Backbone and cooler of a 1.8 kg servo drive. Axes: x right, y back from the front, z up; places are y/z.

Wall: y 140.5, M5 screws at x −27.5 and 22.5, z 5 and 203.

Right side: board at x −11.1, M3 at 39/22, 109/22, 109/90, 65/138.5, 27.5/143, 121/88, 27.5/183, 97/184. Semiconductors (live leads along y) at x −21.5: 22×44.4 at 62.5/50.5 (M3 z±19.65), 25×35 at 86/115.5 (M3 88/115.5), 21×16 at 62.3/86.5 (M3 66.5/86.5). Thermistor M3 83.8/50.5.

Left side: 60 mm fan at 62.5/85, outlet x −37.5, M4 37.5/110, 87.5/60; resistor 30×100 at 117.5/100, x −27.5, M4 at z±45; earth screws M4 37/10.5, 54/10.5.

Grommets for 1.5 mm panels: 16 mm at 117.5/37, 6 mm at 100/6.5.

A shell, 1.75 thick, 204 high at y 21.3 and 209 at y 137, hooks on at y 45 and 115.

61 W, 40 °C air, 90 °C limit. Leftmost x −64. 12,000 yearly.

Wall plate, fins, board posts and hooking lugs point in different directions. One A380 die casting joins them, with a slide for the back plate; an extrusion could not.

Staying under 90 °C allows (90 − 40) / 61 = 0.8 K/W. Thirteen fins at 8.5 mm pitch stand 24.5 mm high and taper from 3.2 to 1.9 mm so that they leave the die. The fan sits in a pocket cut into them and blows on the slab between the hot parts. Four rear fins leave a bay for the resistor.

On the right a tray sinks the floor to a 4 mm slab. Seats rise from it to 6 mm, and only seats and posts are milled. On the sides with leads each seat ends 2 mm inside its package, which keeps the bent leads away from earthed metal.

The slab is thinned to 1.5 mm at the large grommet. The small one slides into an open notch in the lower edge.

The part in CadQuery (millimetres):

```python
"""Heat sink."""

import math
import cadquery as cq

STOCK = 0.6
PITCH = {3: 0.5, 4: 0.7, 6: 1}
FRONT_W = 60
FRONT_H = 204
FRONT_D = 21
BARB = 0.6
SEAM = 0.3
SHELL_Y0 = FRONT_D + SEAM
SHELL_REAR_H = 209
SHELL_RIM_WALL = 1.75
LIP_ROOT_Y = 23
LUG_Y, LUG_W, LUG_LAND = (45, 115), 12, 1.2
SHELL_SCREW = (121, 88)
SINK_X0 = -25
SINK_X1 = -21
SLAB_X = -27.5
TRAY_X = -23.5
TRAY_Y0 = 32
SEAT_X = -21.5
FIN_X, FIN_Y0, FIN_PITCH, FIN_COUNT, FIN_ROOT, FIN_TIP, FIN_Z0, FIN_Z1 = -52, 28.5, 8.5, 13, 3.2, 1.9, 17, 187
PLATE_X0, PLATE_X1, PLATE_Y0, PLATE_Y1, PLATE_Z0, PLATE_Z1, PLATE_CORNER = -32.5, 27.5, 137, 140.5, 0.5, 207.5, 2  # its top lies under the shell's
PLATE_DRAFT = math.tan(math.radians(0.8))
WALL_XS, WALL_ZS, WALL_HOLE_D = (-27.5, 22.5), (5, 203), 5.5  # for M5 socket screws
WALL_HOLES = [(x, z) for x in WALL_XS for z in WALL_ZS]
HEAD_RELIEF_X, HEAD_RELIEF_Y, HEAD_RELIEF_H = -23, 122, 13  # the heat sink's wall is set back beside the left screws' heads
RESISTOR = (30, 100, 13)
RESISTOR_AT = (117.5, 100)
RESISTOR_HOLES = 90
GROMMET_PANEL = 1.5
FAN_GROMMET, FAN_GROMMET_AT = (6, 3, 9), (100, 6.5)  # hole, bore, lips; in a notch of the lower edge, which the shell's wall closes
RESISTOR_GROMMET, RESISTOR_GROMMET_AT = (16, 5, 19), (RESISTOR_AT[0], 37)  # at the foot of the resistor's bay, deep in the fins; its hole passes the plug
RESISTOR_GROMMET_X = SLAB_X + GROMMET_PANEL
FAN_AT = (62.5, 85)
FAN_X = -37.5
FAN_W = 60
FAN_HOLES = 50
THERMISTOR_AT = (83.75, 50.5)
EARTH_SCREWS, SINK_BOSS_X = [(37, 10.5), (54, 10.5)], -16.5  # one for the earth core of the mains, one for the motor's
BOARD_T = 1.6
STANDOFF_L = 30
CONTROL_X = 20.5
POWER_X = CONTROL_X - STANDOFF_L  # the power board's parts side
POST_X, POST_D, POST_THREAD, SEAT_THREAD = POWER_X - BOARD_T, 7, 7.5, 6
CONTROL_POSTS = [(39, 22), (109, 22), (109, 90), (65, 138.5), (27.5, 143)]
PLAIN_POSTS = [(27.5, 183), (97, 184)]
POSTS = [*CONTROL_POSTS, SHELL_SCREW, *PLAIN_POSTS]
INVERTER_AT = (62.5, 50.5)
INVERTER_HOLES = 39.3
BRIDGE_AT = (88, 115.5)
CHOPPER_AT = (66.5, 86.5)
PACKAGES = {"inverter": (INVERTER_AT[0] - 11, INVERTER_AT[0] + 11, INVERTER_AT[1], 44.4), "bridge": (BRIDGE_AT[0] - 14.5, BRIDGE_AT[0] + 10.5, BRIDGE_AT[1], 35),
            "chopper": (CHOPPER_AT[0] - 14.7, CHOPPER_AT[0] + 6.2, CHOPPER_AT[1], 16)}
SEAT_SETBACK = 2  # the seats end under their packages, which keeps the leads over 3 mm from earthed metal
SEATS = [((y0 + y1) / 2, z, y1 - y0 - 2 * SEAT_SETBACK, height) for y0, y1, z, height in PACKAGES.values()]  # y, z, width, height
SEAT_SCREWS = [*((INVERTER_AT[0], INVERTER_AT[1] + s * INVERTER_HOLES / 2) for s in (-1, 1)), BRIDGE_AT, CHOPPER_AT]


def outline(points, plane, radius=0):
    """A polygon on a plane, its corners rounded."""
    wire = cq.Wire.makePolygon([plane.toWorldCoords(p) for p in points], close=True)
    if radius:
        face = cq.Face.makeFromWires(wire)
        wire = face.fillet2D(radius, face.Vertices()).outerWire()
    return wire


def panel(plane, u0, u1, v0, v1, radius=0, inset=0):
    """A rectangle on a plane, by its edges."""
    return outline([(u0 + inset, v0 + inset), (u1 - inset, v0 + inset), (u1 - inset, v1 - inset), (u0 + inset, v1 - inset)], plane, radius)


def loft(sections):
    """A ruled solid through outlines."""
    return cq.Workplane(obj=cq.Solid.makeLoft(sections, True))


def taper(plane, places, d0, d1, length):
    """Drafted bosses or pins on a plane, along its normal or, if the length is negative, against it."""
    cone = cq.Solid.makeCone(d0 / 2, d1 / 2, abs(length), dir=cq.Vector(0, 0, length))
    return cq.Workplane(plane).pushPoints(places).eachpoint(lambda at: cone.moved(at), True)


def side(x):
    """The plane at x, with y and z as its coordinates."""
    return cq.Plane.named("YZ", (x, 0, 0))


def front(y):
    """The plane at y, with x and z as its coordinates."""
    return cq.Plane.named("XZ", (0, y, 0))


def drill_depth(d, thread):
    """Depth of the tap drill's full diameter under a blind thread."""
    return thread + 2 * PITCH[d]


def tapped_hole(d, thread):
    """What drill and tap take out, down from z = 0: blind with a 140 degree point."""
    r, deep = (d - PITCH[d]) / 2, drill_depth(d, thread)
    points = [(0, 0), (d / 2, 0), (d / 2, -thread), (r, -thread), (r, -deep), (0, -deep - r * math.tan(math.radians(20)))]
    return cq.Workplane("XZ").polyline(points).close().revolve(360, (0, 0, 0), (0, 1, 0)).val()


def shell_top(y):
    return FRONT_H + (SHELL_REAR_H - FRONT_H) * (y - SHELL_Y0) / (PLATE_Y0 - SHELL_Y0)


def shell_side(x, y0, y1, inset):
    """The shell's side view between y0 and y1, inset from its top and bottom."""
    return outline([(y0, inset), (y1, inset), (y1, shell_top(y1) - inset), (y0, shell_top(y0) - inset)], side(x))


def plate_face(x):
    """y of the back plate's drafted front face."""
    return PLATE_Y0 + abs(x - SINK_X1) * PLATE_DRAFT


RESISTOR_SCREWS = [(RESISTOR_AT[0], RESISTOR_AT[1] + s * RESISTOR_HOLES / 2) for s in (-1, 1)]
FAN_SCREWS = [(FAN_AT[0] + s * FAN_HOLES / 2, FAN_AT[1] - s * FAN_HOLES / 2) for s in (-1, 1)]


def fin_spans():
    """(y, z0, z1) of the fins; the rear ones leave a bay for the braking resistor and its grommet."""
    spans = []
    for k in range(FIN_COUNT):
        y, bay = FIN_Y0 + k * FIN_PITCH, RESISTOR[1] / 2 + 5
        aside = abs(y - RESISTOR_AT[0])
        below = [(y, FIN_Z0, RESISTOR_AT[1] - bay)] * (aside > RESISTOR_GROMMET[2] / 2 + FIN_ROOT / 2)
        spans += [(y, FIN_Z0, FIN_Z1)] if aside > RESISTOR[0] / 2 + 3 else [*below, (y, RESISTOR_AT[1] + bay, FIN_Z1)]
    return spans


def notch_sketch(x, at, width):
    """A round-ended slot from a grommet's place down through the heat sink's edge."""
    return cq.Workplane(side(x)).center(at[0], 0).slot2D(2 * at[1] + width, width, 90).val()


def fin(y, z0, z1):
    blade = loft([panel(side(x), y - t / 2, y + t / 2, z0 + lead, z1 - lead) for x, t, lead in ((SLAB_X, FIN_ROOT, 0.2), (FIN_X, FIN_TIP, 0.8))])
    return blade.faces("<X").edges().sort(lambda e: e.Length())[:2].fillet(3.5)


def plate_section(y, inset):
    """The back plate: ears above and below, and a wing that reaches out as far as the fins."""
    left, right, low, high = PLATE_X0 + inset, PLATE_X1 - inset, PLATE_Z0 + inset, PLATE_Z1 - inset
    tip, foot, top = FIN_X + inset, FIN_Z0 + inset, FIN_Z1 - inset
    return outline([(left, low), (right, low), (right, high), (left, high), (left, top), (tip, top), (tip, foot), (left, foot)], front(y), PLATE_CORNER)


def heat_sink_casting():
    """The raw casting, with STOCK left on seats and posts for milling."""
    edge, back, rim_x = SHELL_RIM_WALL + 0.25, PLATE_Y0 + 2, SINK_X1 + 5

    plate = loft([plate_section(PLATE_Y0, 0), plate_section(PLATE_Y1, 0.12)])
    drafted = [*[(x, plate_face(x)) for x in (FIN_X - 1, SINK_X1, PLATE_X1 + 1)], (PLATE_X1 + 1, PLATE_Y0 - 1), (FIN_X - 1, PLATE_Y0 - 1)]
    plate = plate.cut(cq.Workplane("XY").polyline(drafted).close().extrude(SHELL_REAR_H))
    plate = plate.cut(taper(front(PLATE_Y0), WALL_HOLES, WALL_HOLE_D, WALL_HOLE_D + 0.4, PLATE_Y0 - PLATE_Y1))

    rims = loft([shell_side(SINK_X1, LIP_ROOT_Y + 2, back, edge), shell_side(rim_x, LIP_ROOT_Y + 2.2, back, edge + 0.2)])
    for y in LUG_Y:
        steps = ((0, SHELL_RIM_WALL - BARB - 0.1), (LUG_LAND, SHELL_RIM_WALL - BARB), (3, edge + 0.3))
        rims = rims.union(loft([shell_side(SINK_X1 + x, y - LUG_W / 2 + x / 15, y + LUG_W / 2 - x / 15, inset) for x, inset in steps]))
    rims = rims.cut(loft([shell_side(SINK_X1, SHELL_Y0, back + 1, edge + 2.8), shell_side(rim_x, SHELL_Y0, back + 1, edge + 2.5)]))

    fins = cq.Workplane()
    for span in fin_spans():
        fins = fins.union(fin(*span))
    y, z = FAN_AT
    fins = fins.cut(loft([panel(side(x), y - FAN_W / 2 - 0.5, y + FAN_W / 2 + 0.5, z - FAN_W / 2, z + FAN_W / 2, 0, -room) for x, room in ((FAN_X + 0.5, 0.8), (FIN_X, 1.3))]))

    casting = loft([shell_side(SINK_X1, SHELL_Y0, back, edge), shell_side(SINK_X0, SHELL_Y0 + 0.1, back, edge + 0.15)])
    for z in WALL_ZS:
        casting = casting.cut(loft([panel(side(x), HEAD_RELIEF_Y, PLATE_Y1 + 3, z - HEAD_RELIEF_H / 2, z + HEAD_RELIEF_H / 2, 2, lead) for x, lead in ((HEAD_RELIEF_X, 0), (SINK_X0, -0.2))]))
    casting = casting.union(loft([panel(side(x), SHELL_Y0 + 0.1, SHELL_Y0 + 3.1, edge + 0.5, FRONT_H - edge - 0.5, 0, lead) for x, lead in ((SINK_X0, 0), (-FRONT_W / 2, 0.2))]))
    casting = casting.union(loft([panel(side(x), FIN_Y0 - FIN_ROOT / 2, back, FIN_Z0, FIN_Z1, 0, lead) for x, lead in ((SINK_X0, -0.2), (SLAB_X, 0))]))
    casting = casting.union(plate).union(rims).union(fins)
    casting = casting.cut(loft([panel(side(x), TRAY_Y0, PLATE_Y0 - 3, FIN_Z0 - 0.5, FIN_Z1 + 1, 3, lead) for x, lead in ((SINK_X1, 0), (TRAY_X, 0.5))]))
    for y, z, w, h in SEATS:
        casting = casting.union(loft([panel(side(x), y - w / 2, y + w / 2, z - h / 2, z + h / 2, 2, lead) for x, lead in ((TRAY_X, -0.2), (SEAT_X + STOCK, 0))]))
    casting = (
        casting
        .union(taper(side(SLAB_X), [*SEAT_SCREWS, THERMISTOR_AT], POST_D + 0.5, POST_D, -5))
        .union(taper(side(SLAB_X), FAN_SCREWS, POST_D + 1, POST_D + 0.4, FAN_X - SLAB_X))
        .union(taper(side(TRAY_X), [THERMISTOR_AT], POST_D + 0.3, POST_D, SEAT_X + STOCK - TRAY_X))
        .union(taper(side(TRAY_X), POSTS, POST_D + 1, POST_D, POST_X + STOCK - TRAY_X))
        .union(taper(side(TRAY_X), [*RESISTOR_SCREWS, *EARTH_SCREWS], 8.5, 8, SINK_BOSS_X - TRAY_X))
    )
    hole, _, lips = FAN_GROMMET  # a notch through the thin panel, wider for the lips outside it and through the rim
    for x0, x1, across in ((SINK_X1, SINK_X1 - GROMMET_PANEL, hole), (SINK_X1 - GROMMET_PANEL, SINK_X0, lips + 1.5), (SINK_X1, rim_x, lips + 1.5)):
        casting = casting.cut(loft([notch_sketch(x0, FAN_GROMMET_AT, across), notch_sketch(x1, FAN_GROMMET_AT, across + 0.15 * abs(x1 - x0))]))
    hole, _, lips = RESISTOR_GROMMET  # a hole through the slab, which is thinned from inside
    casting = casting.cut(taper(side(RESISTOR_GROMMET_X), [RESISTOR_GROMMET_AT], hole, hole + 0.2, -GROMMET_PANEL))
    casting = casting.cut(taper(side(RESISTOR_GROMMET_X), [RESISTOR_GROMMET_AT], lips + 1, lips + 2, TRAY_X - RESISTOR_GROMMET_X))
    return casting


def make_heat_sink():
    sink = heat_sink_casting()
    for y, z, w, h in SEATS:
        sink = sink.cut(cq.Workplane(side(SEAT_X)).center(y, z).rect(w + 2 * 0.4, h + 2 * 0.4).extrude(1).edges("|X").fillet(2))
    sink = sink.cut(cq.Workplane(side(POST_X)).pushPoints(POSTS).circle((POST_D + 1) / 2).extrude(1))
    sink = sink.cut(cq.Workplane(side(SEAT_X)).pushPoints([THERMISTOR_AT]).circle((POST_D + 1) / 2).extrude(1))
    for x, places, depth in ((POST_X, POSTS, POST_THREAD), (SEAT_X, [*SEAT_SCREWS, THERMISTOR_AT], SEAT_THREAD)):
        hole = tapped_hole(3, depth)
        sink = sink.cut(cq.Workplane(side(x)).pushPoints(places).eachpoint(lambda at: hole.moved(at), True))
    sink = sink.cut(cq.Workplane(side(SLAB_X)).pushPoints([*RESISTOR_SCREWS, *EARTH_SCREWS]).circle(4 / 2).extrude(SINK_BOSS_X - SLAB_X))
    sink = sink.cut(cq.Workplane(side(FAN_X)).pushPoints(FAN_SCREWS).circle(4 / 2).extrude(TRAY_X - FAN_X))
    return sink


result = make_heat_sink()
```
